We need the fixed base of a hanging welding robot, 400 a year. Datum: axis 1 and the ceiling face, z downward, x forward.

- Ceiling plate: M16 at (260, 0) and (−260, ±225); guide sleeves of 25 mm stand 8 mm out at the rear two.
- Axis 1 reducer: face at z = 116, pilot 176 mm, ten M12 on a 140 mm circle. Its oil opening is at (0, −74). A 6 mm dowel at (0, 70) stands 8 mm out of the face and clocks it. The oil must stand 30 mm or more above that face and have room to expand.
- A 70 mm cable tube passes through the centre.
- Stop: a slider with a 50 mm foot travels ±12° at radius 170, at the rear, and pushes with 17 kN.
- Rear: connector plate of 230 × 157 mm at x = −384, and a circuit board of 90 × 140 mm.

The arm's peak tilting moment is 4,400 N m. A cable chain passes at z = 201 outside radius 340, so stay below 190 there. Welding dust; no metal dies.

The shape is a drum for the reducer, a box behind it for the electronics and three feet. That suits a sand casting, and ductile iron takes the stop's blows. One core forms the inside, because the whole ceiling side is open; a sheet closes it later.

The drum's wall is about 14 mm. The reducer bears on a floor 20 mm thick, and five ribs of 12 mm run from round it to the drum's wall. With the arm out to the side, the tilting moment pulls one rear screw with 4,400 / 0.45 = 9.8 kN, so the feet are 32 mm thick at the screws.

Hung up, the reducer is the top of its oil bath. I cast a well into the drum's side and drill a gallery to it from the reducer's opening. The well's walls stand 99 mm high, and with parallel faces the core could tear as it leaves its box. Each face therefore has 1° of draft, which thickens the wall from 8 mm at the rim to about 11.5 mm at the floor. A level plug sits at z = 78 and a breather at z = 26. The oil runs off down to the lower edge of the level plug's 8.5 mm bore, at z = 78 + 4.25 = 82.25, so it stands 116 − 82.25 = 33.75 mm above the face. With the plug at z = 82 it would stand only 29.75 mm above it, 0.25 mm short.

The slider runs in a milled pocket with its floor at z = 121, just long enough for its ±12°. The box ends at z = 185, clear of the chain.

The part in build123d (millimetres):

```python
"""Base."""

import math
from collections import defaultdict, namedtuple
from functools import cache
from build123d import *

Bolts = namedtuple("Bolts", "size length way level spots grip")  # the heads bear at level and clamp grip mm
Bore = namedtuple("Bore", "way level spots d depth cored fit above", defaults=(0, False, 4))
Flat = namedtuple("Flat", "way level box cutter above turn", defaults=(4, 0))  # turn: degrees about the middle of the box
Holes = namedtuple("Holes", "way level spots d depth kind thread above", defaults=("drill", 0, 0))
Reducer = namedtuple("Reducer", "face back output_d body_d flange_d flange_from flange_to bore")
Ring = namedtuple("Ring", "bore outside width")
PITCH = {3: 0.5, 4: 0.7, 5: 0.8, 6: 1, 8: 1.25, 10: 1.5, 12: 1.75, 16: 2}
TAP_DRILL = {3: 2.5, 4: 3.3, 5: 4.2, 6: 5, 8: 6.8, 10: 8.5, 12: 10.2, 16: 14}
CLEARANCE = {3: 3.4, 4: 4.5, 5: 5.5, 6: 6.6, 8: 9, 10: 11, 12: 13.5, 16: 18.5}
COUNTERBORE = {3: 6, 4: 8, 5: 10, 6: 11, 8: 15, 10: 18, 12: 20, 16: 36}


def sign(way):
    return -1 if way[0] == "-" else 1


def polar(radius, angle, centre=(0, 0)):
    return centre[0] + radius * math.cos(math.radians(angle)), centre[1] + radius * math.sin(math.radians(angle))


def circle(d, count, first=0, centre=(0, 0)):
    return [polar(d / 2, first + 360 * k / count, centre) for k in range(count)]


def grid(us, vs):
    return [(u, v) for u in us for v in vs]


def rect(u0, v0, u1, v1, r=0):
    return [(u0, v0, r), (u1, v0, r), (u1, v1, r), (u0, v1, r)]


def paired(half):
    """An outline that is symmetric about v = 0, from its half."""
    return [*half, *((u, -v, *r) for u, v, *r in reversed(half) if v)]


def upright(half):
    """An outline that is symmetric about u = 0, from its half."""
    return [*half, *((-u, v, *r) for u, v, *r in reversed(half) if u)]


def clear(bolts, sunk=0, past=1):
    """Clearance holes for a set of screws, with a counterbore or spot face if the heads are sunk."""
    seats = [Holes(bolts.way, bolts.level, bolts.spots, COUNTERBORE[bolts.size], 0, "flat", 0, sunk)] if sunk else []
    return [*seats, Holes(bolts.way, bolts.level, bolts.spots, CLEARANCE[bolts.size], bolts.grip + past)]


def tapped(bolts, through=0):
    """The tapped holes that a set of screws goes into: blind, or through a wall of that thickness."""
    pitch = PITCH[bolts.size]
    thread = (through or bolts.length - bolts.grip) + 2 * pitch
    return Holes(bolts.way, bolts.level - sign(bolts.way) * bolts.grip, bolts.spots, bolts.size, thread + 2 * pitch, "tap", thread)


def dowel_slot(way, level, at, turn=0):
    """A short slot along u, or turned from it, that holds a dowel only sideways."""
    depth = DOWEL_LENGTH / 2 + 1
    return Flat(way, level - sign(way) * depth, around(at, DOWEL_D / 2 + 1, (DOWEL_D + PRESS) / 2), 5, depth, turn)


def notch(way, level, at):
    """A zero mark: two of them stand opposite each other across a joint when its axis is at zero."""
    return Bore(way, level, [at], 4.5, 3, above=1)


def shifted(spots, centre):
    return [(u + centre[0], v + centre[1]) for u, v in spots]


def around(centre, half_u, half_v):
    return centre[0] - half_u, centre[1] - half_v, centre[0] + half_u, centre[1] + half_v


CENTRE = [(0, 0)]
DRAFT = 1.5
STOCK = 3
LEAD_IN = 0.5
PRESS = 0.02
DOWEL_D = 6
DOWEL_LENGTH = 16
GASKET_GAP = 1.2
REDUCER_1 = Reducer(116, 200, 176, 214, 250, 140, 165, 71)
TUBE_SEAL = Ring(70, 85, 8)
O_RING_CORD = 2
O_RING_GROOVE = (1.6, 2.7)
BASE_RIM, BASE_PARTING, BASE_REAR, BASE_BOX_TOP, SHEET = 10, 7, -384, 185, 2
BASE_DRUM = [(0, 7), (214, 7), (209, 119, 34), (100, 119), (98, 123), (0, 123)]
BASE_ROOM = [(0, -30), (201, -30), (196, 106, 24), (110, 106), (90, 93), (30, 93), (29, 150), (0, 150)]
LID_WINDOW, PANEL_WINDOW = rect(-354, -84, -246, 84, 12), rect(-94, 34, 94, 152, 10)
FRONT_FOOT = paired([(290, 34, 26), (150, 95, 5)])
REAR_FEET = paired([(-110, 150, 5), (-232, 256, 26), (-292, 256, 26), (-310, 110, 5)])
FOOT_BOLTS = Bolts(16, 60, "+Z", 32, [(260, 0), (-260, 225), (-260, -225)], 32)
SLEEVE = Ring(17, 25, 16)  # guide sleeves in the rear feet
OUTPUT_1_BOLTS = Bolts(12, 40, "-Z", 96, circle(140, 10), 20)
TUBE_BOLTS = Bolts(5, 16, "-Z", 91, circle(92, 4, 45), 5)
OUTPUT_DOWELS = [(0, 70)], [(67, 0)], [(42, 0)]  # the first clocks this reducer's output; it stands in a radial slot, so that only the pilot centres. The other two aren't used here
EARTH_BAR = (106, 12, 10)
EARTH_BAR_AT = (-176, 70)
EARTH_BAR_BOLTS = Bolts(6, 20, "-Z", 82, shifted(grid((-46, 46), [0]), EARTH_BAR_AT), EARTH_BAR[2])
PANEL_BACK = BASE_REAR - GASKET_GAP
PANEL_BOLTS = Bolts(6, 12, "-X", PANEL_BACK - SHEET, grid((-104, 104), (28, 94, 160)), SHEET + GASKET_GAP)
LID_BOLTS = Bolts(5, 12, "+Z", BASE_BOX_TOP + GASKET_GAP + SHEET, grid((-362, -238), (-98, 98)), SHEET + GASKET_GAP)
FLOOR_BOLTS = Bolts(5, 10, "-Z", BASE_RIM - SHEET, [*(polar(207, a) for a in (-110, -40, 40, 110)), *grid([-350], (-120, 120))], SHEET)
BASE_CLAMP_BOLT = Bolts(5, 20, "+Z", 114, [(-160, 0)], 14)
SLIDE_BOLTS = Bolts(5, 12, "-Z", 40, circle(350, 3), 4)
OIL_WELL, WELL_WALL, WELL_FACE = (37, -158), 8, -216  # half width and inner side
OIL_WAY, OIL_WAY_D, OIL_WAY_RING = [(0, -74)], 8, 10
GALLERY_PLUG, LEVEL_PLUG, BREATHER = (Bolts(10, 10, "-Y", WELL_FACE, [(0, z)], 0) for z in (106, 78, 26))  # hung, the oil settles at the lower edge of the level plug's bore
STOP_RADIUS = 170
SLIDER_AT = (-STOP_RADIUS, 0)
SLIDER_LEVELS = (121, 133, 167)
SLIDER_BOLTS = Bolts(8, 20, "+Z", SLIDER_LEVELS[1] + 8, shifted(grid((-24, 24), (-71, 71)), SLIDER_AT), 8)
MARK_1_ANGLE, MARK_1_LEVEL = -135, 162
MARK_1_POST = polar(141, MARK_1_ANGLE)


def spot(axis, level, u=0, v=0):
    return Vector({"X": (level, u, v), "Y": (u, level, v), "Z": (u, v, level)}[axis[-1]])


def face(way, level, u=0, v=0):
    """The plane at that level that looks that way; its x runs along u."""
    return Plane(spot(way, level, u, v), x_dir=spot(way, 0, 1, 0), z_dir=spot(way, sign(way)))


def sketch(corners, plane=Plane.XY):
    area = sum(a[0] * b[1] - a[1] * b[0] for a, b in zip(corners, corners[1:] + corners[:1]))
    with BuildSketch(plane) as drawn:
        Polygon(*(c[:2] for c in corners[::1 if area > 0 else -1]), align=None)
        for u, v, *r in corners:
            if r and r[0]:
                fillet(drawn.vertices().sort_by_distance((u, v, 0))[0], r[0])
    return drawn.sketch


def seen_from(way, corners):
    flip = face(way, 0).y_dir.dot(spot(way, 0, 0, 1))
    return [(u, v * flip, *r) for u, v, *r in corners]


def profile(corners):
    """Half a section, to revolve about z."""
    return sketch(corners, Plane.XZ)


def block(axis, start, end, corners, draft=DRAFT, edge=0):
    """An outline extruded from start to end with draft, its far edge rounded."""
    way = ("+" if end > start else "-") + axis
    with BuildPart() as part:
        extrude(sketch(seen_from(way, corners)), abs(end - start), dir=(0, 0, 1), taper=draft)
        if edge:
            fillet(part.edges().group_by(Axis.Z)[-1], edge)
    return face(way, start).location * part.part


def spun(axis, corners, centre=(0, 0), seam=0):
    with BuildPart() as part:
        revolve(profile(corners), Axis.Z)
    return face("+" + axis, 0, *centre).location * Rot(0, 0, seam) * part.part


def boss(axis, start, end, d, centre=(0, 0), draft=3):
    """A round boss, d across at its end."""
    root = d / 2 + abs(end - start) * math.tan(math.radians(draft))
    return spun(axis, [(0, start), (root, start), (d / 2, end, 1.5), (0, end)], centre)


def machine(cuts, turned=Location()):
    """Takes faces, bores and holes off the piece that is being built."""
    tools = defaultdict(list)
    for cut in cuts:
        if isinstance(cut, Flat):
            pocket = block(cut.way[1], cut.level, cut.level + sign(cut.way) * cut.above, rect(*cut.box, cut.cutter / 2), 0)
            tools[cut.way].append(turned * pocket.rotate(Axis(pocket.bounding_box().center(), spot(cut.way, 1)), cut.turn))
            continue
        r = cut.d / 2
        if isinstance(cut, Bore) and cut.fit:
            wall = [(r + LEAD_IN, cut.above), (r + LEAD_IN, 0), (r, -LEAD_IN), (r, -cut.depth)][not cut.above:]
        elif isinstance(cut, Holes) and cut.kind == "tap":
            wall = [(r, cut.above), (r, -cut.thread), (TAP_DRILL[cut.d] / 2, -cut.thread), (TAP_DRILL[cut.d] / 2, -cut.depth)]
        else:
            wall = [(r, cut.above), (r, -cut.depth)]
        drill_point = 0.3 * cut.d if isinstance(cut, Holes) and cut.kind == "pointed" else 0
        tool = spun("Z", [(0, cut.above), *wall, (0, -cut.depth - drill_point)])
        tools[cut.way] += [turned * face(cut.way, cut.level, *at).location * tool for at in cut.spots]
    for side in tools.values():
        add(side, mode=Mode.SUBTRACT)


def seat(way, level, centre, d, depth, cored=0):
    """An H7 bore with a lead-in, in a face that is already machined."""
    return Bore(way, level, [centre], d, depth, cored, True, 0)


def blend(part, radius):
    """Rounds the corner that the last feature made with the rest."""
    fillet(part.edges(Select.NEW), radius)


@cache
def base_skin():
    with BuildPart() as part:
        add(spun("Z", BASE_DRUM, seam=180))
        add(block("Z", BASE_PARTING, 116, rect(-260, -122, -100, 122, 10), edge=10))
        blend(part, 8)
        add(block("Z", BASE_PARTING, BASE_BOX_TOP + STOCK, rect(-389.8, -128, -218, 128, 16), edge=6))
        blend(part, 8)
        for foot in (FRONT_FOOT, REAR_FEET):
            add(block("Z", BASE_PARTING, FOOT_BOLTS.level + STOCK, foot, 3, edge=3))
            blend(part, 4)
        add([boss("Z", BASE_PARTING, -STOCK, 52, at) for at in FOOT_BOLTS.spots])
        add(block("Z", 108, SLIDER_LEVELS[1] + STOCK, rect(*around(SLIDER_AT, 39, 84), 10), edge=2))
        add(boss("Z", 112, MARK_1_LEVEL, 18, MARK_1_POST))
        blend(part, 3)
        add(block("Z", BASE_PARTING, 118, rect(-17, WELL_FACE - 5, 17, -170, 4), edge=2))  # pad of the well's plugs
    return part.part


def well_wall():
    """The oil well's wall, WELL_WALL thick at its rim; each face leans by 1 degree, so that the core leaves its box."""
    (half, side), root, draft = OIL_WELL, 110, 1
    lean = (root - BASE_PARTING) * math.tan(math.radians(draft))
    out = WELL_WALL + lean
    with BuildPart() as part:
        add(block("Z", root, BASE_PARTING, upright([(half + out, side + out, 16), (half + out, -210)]), draft))
        add(block("Z", BASE_PARTING, root, upright([(half, side, 8), (half, -220)]), draft), mode=Mode.SUBTRACT)
    return part.part


@cache
def base_room():
    with BuildPart() as part:
        add(spun("Z", BASE_ROOM, seam=180))
        add(block("Z", -30, 103, rect(-260, -108, -110, 108, 10), edge=5))
        add(block("Z", -30, 172, rect(-372, -114, -232, 114, 14), edge=6))
        add(block("Z", 160, 215, LID_WINDOW))
        add(block("X", -350, -425, PANEL_WINDOW, 0))
        for angle in (-120, -60, 0, 60, 120):  # ribs under the reducer seat
            add(Rot(0, 0, angle) * block("Z", 110, 66, rect(112, -6, 206, 6, 3), 2), mode=Mode.SUBTRACT)
        add([boss("Z", 110, SLIDE_BOLTS.level + SLIDE_BOLTS.grip - STOCK, 16, at, DRAFT) for at in SLIDE_BOLTS.spots], mode=Mode.SUBTRACT)
        add(well_wall(), mode=Mode.SUBTRACT)
        add(block("Z", 110, 94, rect(-12, OIL_WELL[1] + 2, 12, -80)), mode=Mode.SUBTRACT)  # rib that holds the gallery
        add(boss("Z", 112, BASE_CLAMP_BOLT.level - BASE_CLAMP_BOLT.grip, 28, BASE_CLAMP_BOLT.spots[0]), mode=Mode.SUBTRACT)
        add(block("Z", 112, EARTH_BAR_BOLTS.level + EARTH_BAR_BOLTS.grip - STOCK, rect(*around(EARTH_BAR_AT, 54, 8), 4)), mode=Mode.SUBTRACT)
    return part.part


BASE_CUTS = [
    Bore("-Z", 0, FOOT_BOLTS.spots, 64, 0), Bore("-Z", BASE_RIM, CENTRE, 440, 0, 380), Flat("-Z", BASE_RIM, (-405, -140, -140, 140), 20),
    Bore("-Z", OUTPUT_1_BOLTS.level, CENTRE, 170, 0, 50), seat("-Z", OUTPUT_1_BOLTS.level, (0, 0), TUBE_SEAL.bore, 29, 56),
    Flat("-Z", EARTH_BAR_BOLTS.level + EARTH_BAR_BOLTS.grip, around(EARTH_BAR_AT, 61, 12), 20), tapped(EARTH_BAR_BOLTS),
    *clear(OUTPUT_1_BOLTS, past=8), tapped(TUBE_BOLTS), tapped(FLOOR_BOLTS), *(seat("-Z", 0, at, SLEEVE.outside, 9) for at in FOOT_BOLTS.spots[1:]),
    Bore("+Z", REDUCER_1.face + 4, CENTRE, 206, 0, 60), seat("+Z", REDUCER_1.face + 4, (0, 0), REDUCER_1.output_d, 4, 60),
    Flat("+Z", BASE_BOX_TOP, (-410, -145, -200, 145), 20, 7), tapped(LID_BOLTS, 13), Bore("+Z", FOOT_BOLTS.level, FOOT_BOLTS.spots, COUNTERBORE[FOOT_BOLTS.size], 0), *clear(FOOT_BOLTS),
    *(Flat(way, 97 - sign(way), (BASE_REAR - 24, -156, BASE_REAR, 156), 20, 93) for way in ("-Z", "+Z")), tapped(PANEL_BOLTS),
    Flat("+Z", SLIDER_LEVELS[1], around(SLIDER_AT, 43, 90), 20), Flat("+Z", SLIDER_LEVELS[0], around((2 - STOP_RADIUS, 0), 28, 61), 20, 12), tapped(SLIDER_BOLTS),
    *clear(BASE_CLAMP_BOLT, 8), dowel_slot("+Z", REDUCER_1.face, *OUTPUT_DOWELS[0], 90), notch("+Z", MARK_1_LEVEL, MARK_1_POST),
    Bore("-Z", SLIDE_BOLTS.level + SLIDE_BOLTS.grip, SLIDE_BOLTS.spots, 26, 0), tapped(SLIDE_BOLTS), Flat("-Z", BASE_RIM, (-58, -205, 58, -140), 20),
    Bore("+Z", REDUCER_1.face, OIL_WAY, OIL_WAY_RING + 2 * O_RING_CORD + 0.2, O_RING_GROOVE[0], above=0), Holes("+Z", REDUCER_1.face, OIL_WAY, OIL_WAY_D, REDUCER_1.face - GALLERY_PLUG.spots[0][1], "pointed"),
    *(Flat(way, 62 - sign(way), (-30, WELL_FACE - 20, 30, WELL_FACE), 20, 59) for way in ("-Z", "+Z")), *(tapped(plug, 22) for plug in (LEVEL_PLUG, BREATHER)),
    tapped(GALLERY_PLUG)._replace(depth=OIL_WELL[1] - WELL_FACE),
    Holes("-Y", OIL_WELL[1], GALLERY_PLUG.spots, TAP_DRILL[GALLERY_PLUG.size], OIL_WAY[0][1] + 6 - OIL_WELL[1], "pointed")]  # the gallery: the plug's hole guides a long drill across the well
BASE_FIXING = [Holes("+Z", FOOT_BOLTS.level + STOCK, [*grid([-220], (-180, 180)), *grid([232], (-42, 42))], 6.6, 29)]  # hold it on the machine

with BuildPart() as part:
    add(base_skin())
    add(base_room(), mode=Mode.SUBTRACT)
    machine(BASE_FIXING + BASE_CUTS)

result = part.part
```
